The wet room of a wire saw is covered by a lifting hood, and this part closes the hood's top against coolant spray and mist. Measured from the middle of the hood's front face, the 2 mm walls under it reach 630 mm to each side and 1,335 mm back, with front corners of 85 mm outside radius; a fixed rubber strip, 1,210 to 1,230 mm back, meets its underside when the hood shuts, and an extraction tube of 97.6 mm bore stands on it 400 mm to the left and 390 mm back. Air cylinders lift the hood 700 mm past two fixed rails, which stand 585 mm to each side with their front faces 1,318 mm back and rise above the closed hood; the spray is a 5% emulsion with magnet swarf, and 40 roofs are needed a year.

The roof has to close the hood, pass the rails and lie flat on a rubber strip. A flat sheet does all three, so it is laser cut from 2 mm stainless 304 with no bends, welded to the walls and then passivated. Stainless withstands the emulsion without paint, and 40 a year repay no tooling.

The outline follows the walls at the front and sides, 1,260 mm wide with 85 mm corners, so the weld runs along one flush edge. At the back it stops 1,312 mm from the front, 6 mm short of the rails. Carried on to the end of the walls, it would cut 17 mm into them. The slot left open there lies behind the rubber strip, outside the wet room.

The 97.6 mm hole equals the extraction tube's bore, so no ledge collects swarf.

The sheet weighs 1.64 m² x 2 mm x 7.9 = 26 kg, and the cylinders lift all of it. Its thickness matches the walls, which suits the weld.

The part in CadQuery (millimetres):

```python
"""Hood roof. Its rear edge stands back, to pass the rails.

The origin lies on the floor, 60 mm in front of the middle of the hood's front face: y is 60 more than the distance back from that face.
"""

import cadquery as cq

SHEET = 2
WALL_BACK = 1400
HOOD_X = 630
HOOD_FRONT = 60
HOOD_TOP = 2240
HOOD_R = 85
MIST_AT = (-400, 450)
MIST_D = 101.6
HOOD_RAIL_TOP = 40
HOOD_POST_Y = WALL_BACK - HOOD_RAIL_TOP

roof = (
    cq.Workplane("XY", origin=(0, HOOD_FRONT, HOOD_TOP - SHEET))
    .box(2 * HOOD_X, HOOD_POST_Y + 12 - HOOD_FRONT, SHEET, centered=(True, False, False))
    .edges("|Z and <Y")
    .fillet(HOOD_R)
    .faces(">Z")
    .workplane(origin=(*MIST_AT, HOOD_TOP))
    .hole(MIST_D - 2 * SHEET)
)

result = roof
```
